A lift actuator pushes a link through a fork, and this is one of the fork's two side plates; 1,200 are needed a year. Taking the 12 mm pin through the rod's eye as datum, the link's upper edge lies 65.6 mm below. On it stands a steel block 33 mm wide, 44 mm long and 10 mm high, its middle 20 mm ahead of the pin, and the plates stand against its sides. The rod's end is 32.4 mm wide and goes between them. The actuator can push or pull with 4.8 kN along the link, shared by both plates, while the joint swings a few degrees outdoors.

Half of 4.8 kN pulls sideways on each plate, 55.6 mm above the top of the block. That makes 133 N m where the plate leaves its support. With 6 mm of S235, about 45 mm wide there, the stress is 66 MPa.

Bending fades towards the pin, so the plate narrows from a 48 mm foot to a round eye of 15 mm radius, with straight edges that touch the eye as tangents. The foot is 4 mm longer than the block, which leaves a 2 mm ledge for the weld at each end. At the front, the slanting edge uses this ledge up 4.7 mm above the foot; from there the weld crosses onto the side of the block, which stands out by 2.2 mm at its top. The foot sits 20 mm ahead of the eye, as the block does.

The outline is flat, so it is laser cut with no tool. The hole is then reamed to 12.2 mm, since a laser-cut wall is too rough for a pin that swings. Pressure on the pin is 2400 / (12 × 6) = 33 MPa.

CAD program (CadQuery, mm):

```python
"""Clevis cheek."""

from math import acos, atan2, cos, degrees, hypot, radians, sin
import cadquery as cq

SIDES = (-1, 1)  # front, back


def polar(r, angle, about=(0, 0)):
    return about[0] + r * cos(radians(angle)), about[1] + r * sin(radians(angle))


FRAME_Z = 457
UPPER_ARM = 114
UPPER_ANGLE = 108
LINK_H = 30
TOP_PIN = polar(UPPER_ARM, UPPER_ANGLE)
LINK_Z = FRAME_Z + TOP_PIN[1]
ACTUATOR_Z = 646
PIN = 12
CLEVIS_T = 6
CLEVIS_W = 48
CLEVIS_R = 15
CLEVIS_FOOT = LINK_Z + LINK_H / 2
CLEVIS_LEAN = -20

height = ACTUATOR_Z - CLEVIS_FOOT
foot = CLEVIS_W
r = CLEVIS_R
hole = PIN + 0.2
t = CLEVIS_T
lean = CLEVIS_LEAN

toes = [(lean + k * foot / 2, -height) for k in SIDES]
touches = [polar(r, degrees(atan2(y, x) + k * acos(r / hypot(x, y)))) for k, (x, y) in zip(SIDES, toes)]
plate = (
    cq.Workplane("XY")
    .moveTo(*toes[0])
    .lineTo(*toes[1])
    .lineTo(*touches[1])
    .threePointArc((0, r), touches[0])
    .close()
    .moveTo(0, 0)
    .circle(hole / 2)
    .extrude(t)
)

result = plate
```
